It holds a mobile robot's battery and carries an electronics tray behind it. Datum: the battery's middle, on top of the steel floor plate; x forward.

- Battery: 270 x 180 x 145 mm, 9 kg, lifted out upward. Pads 2 mm thick surround it. Stops push it with up to 36 N.
- Floor plate: M4 threads at x -251, -146.5 and 141, y ±65.
- Tray: underside at z 120, M4 screws at x -250 and -170, y ±110; about 1.5 kg.
- Battery clamp: feet at z 120, M4 screws at x -45, y ±110.
- Contactor: stands on the floor plate at x -163, 72 mm wide; keep wheel spray off it.
- Computer stand: from x -16 forward, at y -100, up to z 170.
- Moving beams pass at y ±133.
- 300 a year.

One folded sheet can hold the battery, carry the tray and shield the contactor. I use 2.5 mm 5052 aluminium, which is light, folds well and takes pressed-in nuts.

The walls stand 185 mm apart, leaving 0.5 mm beside each pad. Behind x -25 they rise to 120 mm and turn outward into brims. The six nut holes for tray and clamp are there, and the high walls keep spray off the contactor. The brims end at y 120.5, clear of the beams. Ahead of x -25 the walls drop to 70 mm and have no brim, because a brim would hit the computer stand.

Lips 80 mm wide and 30 mm high hold the battery's ends, with 3 mm of relief beside each fold. Behind the rear lip the floor is open over 86 mm, so the contactor stands on the steel plate with 7 mm on each side.

The model, in CadQuery:

```python
"""Battery box."""

import cadquery as cq

SIDES = (1, -1)  # left, right
CLEAR = {3: 3.4, 4: 4.5, 5: 5.5, 6: 6.6, 8: 9}  # clearance holes, ISO 273
CLINCH_HOLE = 5.4
ALLOY_T = 2.5
BASE_Z = 26
BASE_T = 4
BASE_TOP = BASE_Z + BASE_T
BATTERY = (270, 180, 145)
BATTERY_X = 35
BOX_PLAY, BOX_TOP, BOX_FLANGE, BOX_LIP_W, BOX_LIP_H, BOX_RELIEF = 2.5, 150, 28, 80, 30, 3  # 0.5 is left beside each pad
BOX_L, BOX_W, BOX_H = BATTERY[0] + 2 * BOX_PLAY, BATTERY[1] + 2 * BOX_PLAY, BOX_TOP - BASE_TOP
BOX_X0, BOX_X1, BOX_STEP_X, BOX_LOW = -260, 148, -25, 70  # from the battery's middle; the high walls shut the contactor off from the wheels
BOX_SCREWS = [(x, s * 65) for x in (BOX_X0 + 9, -BOX_L / 2 - 9, BOX_X1 - 7) for s in SIDES]
BRIM_Y = 110
BAR_X = -10
TRAY_SCREWS, BAR_SCREWS = [(x, s * BRIM_Y) for x in (-215, -135) for s in SIDES], [(BAR_X, s * BRIM_Y) for s in SIDES]


def shifted(points, x, y=0):
    return [(u + x, v + y) for u, v in points]


def is_bend(edge):
    """Tells the bends of the channel from the free edges of its brims."""
    return abs(edge.Center().y) < brim - ALLOY_T


def is_inner(edge):
    """Tells the inner corners of the bends, which lie between the outer ones in height."""
    return ALLOY_T / 2 < edge.Center().z < shelf + ALLOY_T / 2


wall, brim, lip, shelf = BOX_W / 2 + ALLOY_T, BOX_W / 2 + BOX_FLANGE, BOX_L / 2 + ALLOY_T, BOX_H - ALLOY_T

# channel with a brim along each side; inner radii equal the thickness
box = (
    cq.Workplane("YZ", origin=(BOX_X0, 0, 0))
    .polyline([
        (-brim, shelf), (-wall, shelf), (-wall, 0), (wall, 0), (wall, shelf), (brim, shelf),
        (brim, BOX_H), (BOX_W / 2, BOX_H), (BOX_W / 2, ALLOY_T),
        (-BOX_W / 2, ALLOY_T), (-BOX_W / 2, BOX_H), (-brim, BOX_H),
    ])
    .close()
    .extrude(BOX_X1 - BOX_X0)
)
box = box.edges("|X").filter(lambda e: is_bend(e) and is_inner(e)).fillet(ALLOY_T)
box = box.edges("|X").filter(lambda e: is_bend(e) and not is_inner(e)).fillet(2 * ALLOY_T)

# low walls at the front
box = box.cut(
    cq.Workplane("XY", origin=(BOX_STEP_X, 0, BOX_LOW))
    .box(BOX_L, 2 * brim, BOX_H, centered=(False, True, False))
)

# reliefs around the end lips
box = box.cut(
    cq.Workplane("XY")
    .pushPoints([(s * (BOX_L - 2 * ALLOY_T), 0) for s in SIDES])
    .box(BOX_L, BOX_LIP_W + 2 * BOX_RELIEF, 4 * ALLOY_T)
)

# end lips, bent up from the floor
lips = (
    cq.Workplane("XY")
    .box(2 * lip, BOX_LIP_W, BOX_LIP_H, centered=(True, True, False))
    .edges("|Y and <Z")
    .fillet(2 * ALLOY_T)
    .cut(
        cq.Workplane("XY", origin=(0, 0, ALLOY_T))
        .box(BOX_L, 2 * BOX_LIP_W, BOX_LIP_H, centered=(True, True, False))
        .edges("|Y and <Z")
        .fillet(ALLOY_T)
    )
)
box = box.union(lips)

# holes
box = box.cut(cq.Workplane("XY").pushPoints(BOX_SCREWS).circle(CLEAR[4] / 2).extrude(BOX_TOP))
box = box.cut(
    cq.Workplane("XY")
    .pushPoints(shifted(TRAY_SCREWS + BAR_SCREWS, -BATTERY_X))
    .circle(CLINCH_HOLE / 2)
    .extrude(BOX_TOP)
)

result = box
```
